This is the hinged front of a vehicle's control bay, 310 mm wide, which swings up for service. From the middle of its upper edge, the bay's cheeks slope outward at 12° to about 172 mm below, where an upright lip, 34.6 mm further out, continues to 193 mm and has M4 threads 182.5 mm down at 0 and ±145; two hinges, 40 mm long at ±120, fold inward over the upper edge, have leaf holes 10.6 mm along the slope, ±13 from their middles, and together hold 1.8 N m; a stay's M3 stud sits at +143, 120 mm along the slope. It carries a 0.6 kg screen (200 x 146 mm, back 168 x 116, M4 holes on 186 x 132), three 22 mm controls with 30 mm bezels and an emergency stop with a 40 mm head; 100 a year.

A flat sheet would follow the cheeks but miss the upright lip. One crease 176 mm down the slope solves that: above it the panel leans back 12°, and the 21 mm strip below stands upright against the lip and takes the three screws.

It is 2 mm DC01 steel, laser-cut, bent once and powder-coated. The bare sheet weighs about 0.6 kg and asks roughly 0.6 N m of the hinges, which leaves the rest for the screen and controls.

The screen sits 10 mm left of centre. The selector and buttons stand in a column on its left at 36 mm pitch, so there are 6 mm between bezels. The emergency stop is alone on the right, 9 mm from the screen, where a hand finds it without touching a button.

The 22.3 mm holes have a notch that stops the controls turning. Two notches in the upper edge, 42 mm long and 5 deep, let the hinges fold inward.

The model, in FreeCAD:

```python
"""Control panel. Leans back above a crease; the strip below it stands upright and takes the screws.

Drawn with the leaning part flat: its outer face is z = 0, the middle of its upper edge is the origin, and y points up the slope.
"""

import math
import FreeCAD as App
import Part
from FreeCAD import Vector

CLEAR = {3: 3.4, 4: 4.5, 5: 5.5, 6: 6.6, 8: 9.0}
CLINCH = {3: (4.2, 6.3, 1.5), 4: (5.4, 7.9, 2), 5: (6.4, 8.7, 2)}  # self-clinching nuts: hole, body, height
WIDTH = 515
HEIGHT = 250
DECK_T = 5
DECK_Z = HEIGHT - DECK_T
SKIRT_Z = 51
SHEET_T = 2
BAY_X = 155
PANEL_LEAN, PANEL_Y, PANEL_TOP = 12, WIDTH / 2 + 0.5, DECK_Z - 0.5
PANEL_H = 176  # down to its crease; the strip below stands upright
LIP_SCREW_X, LIP_SCREW_UP = 145, 11
SCREEN_AT = (-10, -88)
SCREEN_BACK = (168, 116)
SCREEN_SCREWS = (186, 132)
BUTTON_X = -134
BUTTON_TOP = -45
BUTTON_PITCH = 36
BUTTON_HOLE = 22.3
BUTTON_NOTCH = (3.2, 24.1)
ESTOP_AT = (119, -66)
HINGE_X, HINGE_L, HINGE_HOLE_X = 120, 40, 13
MOVING_LEAF = (13.5, 9.5)
HINGE_DROP, HINGE_NOTCH = 1.1, 5
STAY_X = 143
STAY_DOWN = 120
SIDES = (-1, 1)

# cutters start below the sheet and end above it
CUT_Z, CUT_H = -2 * SHEET_T, 3 * SHEET_T


def grid_of(dx, dy):
    return [(sx * dx / 2, sy * dy / 2) for sx in SIDES for sy in SIDES]


def block(x, y, dx, dy):
    """A rectangular cutter about (x, y)."""
    return Part.makeBox(dx, dy, CUT_H, Vector(x - dx / 2, y - dy / 2, CUT_Z))


def button_hole(x, y):
    width, over = BUTTON_NOTCH
    r = BUTTON_HOLE / 2
    half = width / 2
    shoulder = math.sqrt(r**2 - half**2)
    left, right = Vector(-half, shoulder, 0), Vector(half, shoulder, 0)
    arc = Part.Arc(left, Vector(0, -r, 0), right).toShape()
    notch = Part.makePolygon([right, Vector(half, over - r, 0), Vector(-half, over - r, 0), left])
    hole = Part.Face(Part.Wire([arc] + notch.Edges))
    return hole.translated(Vector(x, y, CUT_Z)).extrude(Vector(0, 0, CUT_H))


PANEL = App.Placement(Vector(0, -PANEL_Y, PANEL_TOP), App.Rotation(Vector(1, 0, 0), 90 - PANEL_LEAN))  # the middle of its outer face's upper edge
CREASE = PANEL.multVec(Vector(0, -PANEL_H, -SHEET_T / 2))  # in the middle of the sheet
LIP_SCREW_XS = (-LIP_SCREW_X, 0, LIP_SCREW_X)

BUTTONS = [(BUTTON_X, BUTTON_TOP - k * BUTTON_PITCH) for k in range(3)]

lean, foot = math.radians(PANEL_LEAN), CREASE.z - SKIRT_Z

# section of the folded sheet, with an inside radius of SHEET_T at the crease
inner, outer = SHEET_T, 2 * SHEET_T
setback = (inner + SHEET_T / 2) * math.tan(lean / 2)
strip = Vector(0, -math.cos(lean), -math.sin(lean)) * (foot - setback)


def on_bend(r, angle):
    return Vector(-BAY_X, -PANEL_H + setback - r * math.sin(angle), -outer + r * math.cos(angle))


top_front, top_back = Vector(-BAY_X, 0, 0), Vector(-BAY_X, 0, -SHEET_T)
foot_front, foot_back = on_bend(outer, lean) + strip, on_bend(inner, lean) + strip
section = Part.Wire([
    Part.makeLine(top_front, on_bend(outer, 0)),
    Part.Arc(on_bend(outer, 0), on_bend(outer, lean / 2), on_bend(outer, lean)).toShape(),
    Part.makeLine(on_bend(outer, lean), foot_front),
    Part.makeLine(foot_front, foot_back),
    Part.makeLine(foot_back, on_bend(inner, lean)),
    Part.Arc(on_bend(inner, lean), on_bend(inner, lean / 2), on_bend(inner, 0)).toShape(),
    Part.makeLine(on_bend(inner, 0), top_back),
    Part.makeLine(top_back, top_front),
])
panel = Part.Face(section).extrude(Vector(2 * BAY_X, 0, 0))
panel = panel.makeFillet(1.5, [e for e in panel.Edges if abs(e.Length - SHEET_T) < 1e-3])

cutters = [block(s * HINGE_X, 0, HINGE_L + 2, 2 * HINGE_NOTCH) for s in SIDES]

screen = block(*SCREEN_AT, SCREEN_BACK[0] + 2, SCREEN_BACK[1] + 2)
cutters.append(screen.makeFillet(2, [e for e in screen.Edges if e.BoundBox.ZLength > CUT_H / 2]))

cutters += [button_hole(x, y) for x, y in BUTTONS + [ESTOP_AT]]

for spots, d in (([(SCREEN_AT[0] + x, SCREEN_AT[1] + y) for x, y in grid_of(*SCREEN_SCREWS)], CLEAR[4]),
                 ([(h * HINGE_X + s * HINGE_HOLE_X, -HINGE_DROP - MOVING_LEAF[1]) for h in SIDES for s in SIDES], CLINCH[3][0]),
                 ([(STAY_X, -STAY_DOWN)], 3)):
    cutters += [Part.makeCylinder(d / 2, CUT_H, Vector(x, y, CUT_Z)) for x, y in spots]

# the lip screws are level, through the upright strip
for x in LIP_SCREW_XS:
    screw = Part.makeCylinder(CLEAR[4] / 2, 2 * SHEET_T, Vector(x, CREASE.y - SHEET_T, SKIRT_Z + LIP_SCREW_UP), Vector(0, 1, 0))
    cutters.append(screw.transformed(PANEL.inverse().toMatrix()))

result = panel.cut(cutters).removeSplitter()
Part.show(result)
```
